- One of four feet under a 13.5 kg laboratory rocker that carries up to 4.5 kg. It must stop the machine creeping while the platform reverses, up to 70 cycles a minute.
- Datum: the flat underside of the housing, on the foot's axis. The bench is 15 mm below it.
- A steel sleeve, 8 mm outside, projects 3 mm below the datum. Against its end sits a washer 15 mm across and 1.2 mm thick, then a screw head 8.5 mm across that ends 9.2 mm below the datum.
- The screw tightens on the sleeve, so the foot sets its own grip between washer and housing.
- Load: 44 N a foot when shared evenly; allow double.
- Bench wiped with 70% ethanol, 5 to 40 °C.
- 6,000 a year.

Grip and a little give call for rubber, so the foot is compression-moulded in natural rubber. It is 51 mm across at the bench, which spreads even 88 N to well under 0.1 N/mm².

The top web is 4 mm thick, while the sleeve leaves 3 mm between washer and housing. The screw therefore squeezes the web by a quarter and cannot crush it further. The 7.7 mm bore stretches onto the 8 mm sleeve and stays there during assembly. Below the web, a recess 16 mm wide, opening to 17 mm, takes the washer and keeps the screw head 5.8 mm off the bench.

A ring-shaped hollow from the top leaves a 5 mm sole and walls of about 5 mm, so the rubber cures evenly. The sides taper towards the top for release, and the edges at the sole are rounded by 1.5 mm.

The model, in FreeCAD:

```python
"""Foot, upright on its axis; z = 0 is the bench, and the brief's datum, the housing's underside, is at z = BASE_Z."""

import FreeCAD as App
import Part
from FreeCAD import Vector

BASE_Z = 15
FOOT_D, FOOT_R, FOOT_WEB, FOOT_BORE = 51, 1.5, 4, 7.7

r = FOOT_D / 2
section = [(8.5, 0), (r, 0), (r - 1.2, BASE_Z), (19.5, BASE_Z), (19, 5), (13, 5), (12.5, BASE_Z), (FOOT_BORE / 2, BASE_Z),
           (FOOT_BORE / 2, BASE_Z - FOOT_WEB), (8, BASE_Z - FOOT_WEB), (8.5, 0)]  # hollows
profile = Part.Face(Part.makePolygon([Vector(x, 0, z) for x, z in section]))
foot = profile.revolve(Vector(0, 0, 0), Vector(0, 0, 1), 360)
foot = foot.makeFillet(FOOT_R, [e for e in foot.Edges if e.BoundBox.ZMax < 6])

result = foot
Part.show(result)
```
